Job: the body of a peristaltic pump that fills a sample bottle on a survey boat. It stands in a wet bay above a dry space.

Datum: the bay's floor on the motor's axis, z up.

- Tube: silicone, 4 x 6 mm, centre at z 13.5. It bends round at 17 mm radius and leaves towards +x at y ±17. Clips on its legs, from x 26.5, must stop on this part.
- Rotor: 33 mm diameter, z 5 to 22. Its three rollers reach 18.5 mm radius and must pinch the tube shut.
- Motor below: pilot 12 mm, 2 mm high; two M3 threads at x ±10; peak 0.5 N m. A 12 x 2 mm lip seal sits above the pilot.
- The floor's hole is 29 mm. Seal round it with a 33 x 2 mm O-ring.
- M3 threads in the floor at (-19, 25) and (19, -25), for 25 mm cap screws that reach z -8.5.
- Lid: two M3 thumb screws at (-19, -25) and (19, 25), opened by hand.
- The next pump's axis is 86 mm away in y.
- Leaked water must run out. 200 a year.

Pinching sets the main bore. A 40 mm track leaves 1.5 mm outside the rollers. Two 1 mm tube walls fill that with 0.5 mm of squeeze.

I mill the body from acetal, which cuts cleanly, slides well and takes up little water. Track, slots, holes and outline come from above in one set-up. The second set-up faces the underside and cuts the O-ring's groove. At 1.6 mm deep it squeezes the 2 mm cord by a fifth.

The block is 52 x 60 x 23 mm, which leaves the rotor 1 mm under the lid. The floor is 4 mm thick: its 12.05 mm bore takes the pilot and the lip seal, and the motor screws are countersunk into it. Their holes come out inside the O-ring, on the dry side, so I bed these screws in sealant.

Two open slots, 5.6 mm wide, grip the 6 mm tube's legs and let it lift out. Its clips stop on the block's end. A third slot between them reaches down to the floor and drains leaks.

The foot screws sit in 6 mm counterbores at z 16.5, so their heads stay below the lid. The lid's inserts take the other two corners.

The model, in build123d:

```python
"""Pump housing. An O-ring seals it on the bay's floor and a lip seal shuts the shaft's bore; what leaks from the tube runs out between its legs."""

from build123d import *

INSERT_DEPTH = 8
HEAD_L, HEAD_W, HEAD_H, HEAD_R, HEAD_FLOOR, HEAD_DRAIN, HEAD_SEAT, HEAD_COUNTERBORE = 52, 60, 23, 6, 4, 5.6, 16.5, 6
TRACK_R = 20
PUMP_TUBE_D = 6
PUMP_TUBE_Z = 13.5
SLOT_W = 5.6
CORNER_PITCH = (38, 50)
MOTOR_PITCH = 20
SMALL_INSERT_D = 4
PILOT_D = 12
O_RING_R = 17.5
GROOVE_W = 2.5
GROOVE_DEPTH = 1.6
CLEAR = {2.5: 2.7, 3: 3.4, 4: 4.5}  # clearance holes for M2.5, M3 and M4
COUNTERSINK_D = 6.8  # for ISO 10642 M3
CUT = Mode.SUBTRACT


def grid(pitch, counts=(2, 2)):
    """A centred pattern of places."""
    return [Pos(pitch[0] * (i - (counts[0] - 1) / 2), pitch[1] * (j - (counts[1] - 1) / 2)) for i in range(counts[0]) for j in range(counts[1])]


def each(places, pattern):
    """The pattern, set down at each of the places."""
    return [place * spot for place in places for spot in pattern]


MOTOR_HOLES = grid((MOTOR_PITCH, 0), (2, 1))
LID_HOLES, FOOT_HOLES = grid(CORNER_PITCH)[::3], grid(CORNER_PITCH)[1:3]
TUBE_BEND = TRACK_R - PUMP_TUBE_D / 2


def spun(outline):
    return Solid.revolve(Face(Wire.make_polygon([(r, 0, z) for r, z in outline])), 360, Axis.Z)


def turned(outline, mode=Mode.ADD):
    """Revolves an outline of radii and heights about z."""
    add(spun(outline), mode=mode)


def round_bar(d, low, high, mode=Mode.ADD):
    add(Solid.make_cylinder(d / 2, high - low, Plane.XY.offset(low)), mode=mode)


def plate(length, width, radius, low, high, mode=Mode.ADD):
    """A block with round corners."""
    with BuildSketch(Plane.XY.offset(low)) as plan:
        RectangleRounded(length, width, radius)
    add(Solid.extrude(plan.sketch.face(), (0, 0, high - low)), mode=mode)


def holes(places, d, low, high):
    add([place * Solid.make_cylinder(d / 2, high - low, Plane.XY.offset(low)) for place in places], mode=CUT)


with BuildPart() as housing:
    plate(HEAD_L, HEAD_W, HEAD_R, 0, HEAD_H)
    round_bar(2 * TRACK_R, HEAD_FLOOR, HEAD_H, CUT)
    round_bar(PILOT_D + 0.05, 0, HEAD_FLOOR, CUT)
    with BuildSketch(Plane.XY.offset(HEAD_H)):  # slots that grip the tube's legs
        with Locations(*each([Pos(HEAD_L / 2, 0)], grid((0, 2 * TUBE_BEND), (1, 2)))):
            SlotCenterToCenter(HEAD_L, SLOT_W)
    extrude(amount=PUMP_TUBE_Z - PUMP_TUBE_D / 2 - HEAD_H, mode=CUT)
    with Locations((0, 0, HEAD_FLOOR)):
        Box(HEAD_L, HEAD_DRAIN, HEAD_H, align=(Align.MIN, Align.CENTER, Align.MIN), mode=CUT)
    inner, outer = O_RING_R - GROOVE_W / 2, O_RING_R + GROOVE_W / 2
    turned([(inner, 0), (outer, 0), (outer, GROOVE_DEPTH), (inner, GROOVE_DEPTH)], CUT)
    with Locations(*each([Pos(Z=HEAD_FLOOR)], MOTOR_HOLES)):
        CounterSinkHole(CLEAR[3] / 2, COUNTERSINK_D / 2, HEAD_FLOOR, 90)
    holes(LID_HOLES, SMALL_INSERT_D, HEAD_H - INSERT_DEPTH, HEAD_H)
    holes(FOOT_HOLES, CLEAR[3], 0, HEAD_H)
    holes(FOOT_HOLES, HEAD_COUNTERBORE, HEAD_SEAT, HEAD_H)

result = housing.part
```
